The ROV's foam float sits on a plastic deck and tries to leave it: under water it pulls up with some 550 N. Four of these hold it down, 48 a year.

The float is 200 mm thick where they pass, with a 22 mm hole straight through each time. From below comes an M10 screw that stands 18 mm out of the deck. On top, an M10 screw or eye bolt reaches 15 to 16 mm below the float's surface, through a plate or large washer that holds the foam. The eyes take steadying lines, 500 N upward. Those screws must be tightened hard without crushing the foam. Weight counts, and sea water gets into the hole.

To keep the screws' clamping force out of the foam, the pillar is exactly as long as the float is thick: 200 mm. Plate and pillar then clamp solid, and the foam is only held. The deck as drawn, with plain 11 mm holes, spoils this from below: an M10 screw at 30 N·m pulls with some 15 kN, which is 94 MPa under the pillar's 159 mm² foot, and the deck's HDPE yields at about 25. The pillar would sink in and leave the squeeze to the foam. So before the deck is made, its designer is asked for four holes of 16.5 mm, each with a sleeve of hard anodised 6061-T6, 16 mm outside, 11 inside and 40 long like the deck is thick, and for a 40 mm washer, 2 thick, under each screw's head, which leaves the screw its 18 mm in the pillar. The sleeve's 106 mm² then bear 141 MPa, and yield at 240 or more. The pillar's foot, 18 mm across inside its chamfer, can't drop through the hole while the float is off.

A 20 mm bar leaves 1 mm all round in the hole and 5 mm of wall around an M10 thread. The weakest section is 236 mm², so 550 / 4 + 500 N gives under 3 MPa; the wall is there for the thread and the screw's preload.

In 6061 it weighs about 160 g. Stainless would be 470, or 1.2 kg more for the four. Drawn bar is used at its own diameter, so it's only cut, faced, chamfered and tapped 24 deep at both ends, then hard anodised against the sea.

The model, in CadQuery:

```python
"""Float pillar."""

import cadquery as cq

FRAME_TOP = 540
FENDER_T = 40
FLOAT_Z = FRAME_TOP + FENDER_T
FLOAT_TOP = 780
PILLAR_D = 20
PITCH = {10: 1.5}


def tap(body, end, size, depth):
    """A blind thread, with its core hole running on."""
    body = body.faces(end).workplane(origin=(0, 0, 0)).hole(size, depth)
    return body.faces(end).workplane(origin=(0, 0, 0)).hole(size - PITCH[size], depth + 2.5 * PITCH[size])


height = FLOAT_TOP - FLOAT_Z  # the foot, 18 across, needs a 16 mm metal sleeve under it, which the deck as drawn still lacks
pillar = cq.Workplane("XY").circle(PILLAR_D / 2).extrude(height).faces("<Z or >Z").edges().chamfer(1)
for end in ("<Z", ">Z"):
    pillar = tap(pillar, end, 10, 24)

result = pillar
```
